- Supports one SFP module from its belly side and latches it.
- Datum: middle of the port's mouth, on the plate's outer face; depths run inward; mm.
- Module: slides on the plate and can lift 0.4. Its latch post is 2.6 long, starts 2.5 behind the mouth and suits an opening 3 wide. Latched, it must hold a 90 N pull. Its own release pushes the latch away from the port.
- Port walls: 14 apart, 0.25 thick, with slits 3.1 × 0.33 at depths 12.5, 28.5, 44.5 on the right and 7.5, 23.5, 39.5 on the left. The next ports' plates reach through the remaining slits by up to 0.35.
- Connector body: from depth 48.8.
- Behind the plate is a 6.55 high band, shared with an identical plate turned over. Cooling air and 2 mm square light pipes at x ±4.9, mid-height, run through it. The two plates together screen its front.
- 288,000 a year.

Latch, support and half of the front screen come from one strip of 0.25 mm nickel silver, which is springy and conducts. At this number it runs in a progressive die.

The latch is a tongue 5.4 mm wide and 16 mm long, set up 0.7 mm into the port so that it follows a module that lifts 0.4. Its lip flares out of the port, and the post rides over it. The hole is 3 × 3.2 mm, which gives the post 0.3 mm of play at each end. Two limbs of 1.2 mm remain beside it: 90 / (2 × 1.2 × 0.25) = 150 MPa. Pressed 1.5 mm towards the band, the tongue takes about 1 N and reaches some 280 MPa at its root.

Three tabs on each side enter the walls. They are staggered, and notches opposite make room for the next plates' tabs.

The front flange shuts one side of the band, with a window for the light pipe and two for air. Behind the tongue it narrows to a strip.

The part in FreeCAD (millimetres):

```python
"""SFP latch plate. Carries one port's latch, set up into the port. Its flange shuts half of the band; that of the other row's plate shuts the rest."""

from math import copysign, cos, radians, sin
import FreeCAD as App
import Part
from FreeCAD import Vector

CAGE_T = 0.25
SFP_W, SFP_H, SFP_DEEP = 14, 8.95, 48.8
SFP_ROW = 16
SFP_LOW = SFP_H + 2 * CAGE_T  # the band between the rows, through which air passes, runs from low to row
SFP_BAND = SFP_ROW - SFP_LOW
DECK_TABS = {side: [y + 2.5 * side for y in (10, 26, 42)] for side in (-1, 1)}  # staggered, to pass those of the next port
TAB_L = 3
TAB_OUT = 0.6
WEB = 0.4
TONGUE_W = 5.4
TONGUE_L = 16
TONGUE_RISE = 0.7
TONGUE_LIP = 1.6
TONGUE_ANGLE = 35
POST_AT, POST_L, POST_PLAY = 2.5, 2.6, 0.3  # an SFP module's latch post
LINK_X = 4.9
LINK_W = 2


def block(x0, x1, y0, y1, z0, z1):
    return Part.makeBox(x1 - x0, y1 - y0, z1 - z0, Vector(x0, y0, z0))


def folded(start, end, points, t, r):
    """Sheet bent along a middle line in the YZ plane, from start to end along X."""
    points = [Vector(start, y, z) for y, z in points]
    runs = [(q - p).normalize() for p, q in zip(points, points[1:])]
    normals = [Vector(0, -d.z, d.y) for d in runs]
    sides = []
    for d in (-t / 2, t / 2):
        legs = [[points[0] + normals[0] * d]]
        for p, m, n in zip(points[1:], normals, normals[1:]):
            turn = copysign(r + t / 2, m.y * n.z - m.z * n.y)
            centre = p + (m + n) * (turn / (1 + m.dot(n)))
            legs.append([centre + k * (d - turn) for k in (m, (m + n).normalize(), n)])
        legs.append([points[-1] + normals[-1] * d])
        sides.append(legs)
    outline = sides[0] + [leg[::-1] for leg in reversed(sides[1])]

    edges = []
    last = outline[0][0]
    for leg in outline[1:] + outline[:1]:
        edges.append(Part.LineSegment(last, leg[0]).toShape())
        if len(leg) == 3:
            edges.append(Part.Arc(*leg).toShape())
        last = leg[-1]
    return Part.Face(Part.Wire(edges)).extrude(Vector(end - start, 0, 0))


def deck():
    """A plate beside the band, one port wide. Its tabs pass through the walls into the notches of the next."""
    plate = block(-SFP_W / 2, SFP_W / 2, 0.05 - SFP_DEEP, 0, 0, CAGE_T)
    for side, ys in DECK_TABS.items():
        x = side * SFP_W / 2
        out, half = TAB_OUT, TAB_L / 2
        tabs = [block(x - out, x + out, -y - half, -y + half, 0, CAGE_T) for y in ys]
        out, half = TAB_OUT - 0.1, TAB_L / 2 + 0.1
        notches = [block(-x - out, -x + out, -y - half, -y + half, 0, CAGE_T) for y in ys]
        plate = plate.fuse(tabs).cut(notches)
    holes = [Part.makeCylinder(1.4, CAGE_T, Vector(x, y, 0)) for x in (-3, 3) for y in (-35, -29, -23)]
    return plate.cut(holes)


def band_flange(plate, left, right, way):
    """The front edge of a deck, folded up or down across the band."""
    y, z = -CAGE_T / 2, CAGE_T / 2
    flange = folded(left, right, [(-2, z), (y, z), (y, z + way * (SFP_BAND + z - 0.05))], CAGE_T, CAGE_T)
    return plate.cut(block(left - CAGE_T, right + CAGE_T, -3 * CAGE_T, 0, 0, CAGE_T)).fuse(flange)


z, a, side = CAGE_T / 2, radians(TONGUE_ANGLE), TONGUE_W / 2 + WEB
crest, middle = z + TONGUE_RISE, -SFP_BAND / 2

plate = deck().cut(block(-side, side, -TONGUE_L, 0, 0, CAGE_T))
plate = band_flange(plate, -SFP_W / 2, -side, -1)
plate = plate.fuse(block(-side, -0.05, -CAGE_T, 0, middle - 1.1, middle + 1.1))

for dz, w, h in ((0, LINK_W + 0.1, LINK_W + 0.1), (-2, 2.6, 1), (2, 2.6, 1)):
    at = middle + dz
    plate = plate.cut(block(-LINK_X - w / 2, -LINK_X + w / 2, -CAGE_T, 0, at - h / 2, at + h / 2))

tongue = folded(
    -TONGUE_W / 2,
    TONGUE_W / 2,
    [(-TONGUE_L - 1, z), (0.5 - TONGUE_L, z), (0, crest), (TONGUE_LIP * cos(a), crest - TONGUE_LIP * sin(a))],
    CAGE_T,
    CAGE_T,
)
plate = plate.fuse(tongue)
plate = plate.cut(block(-1.5, 1.5, -POST_AT - POST_L - POST_PLAY, POST_PLAY - POST_AT, 0, 2))  # takes the module's latch post

result = plate.removeSplitter()
Part.show(result)
```
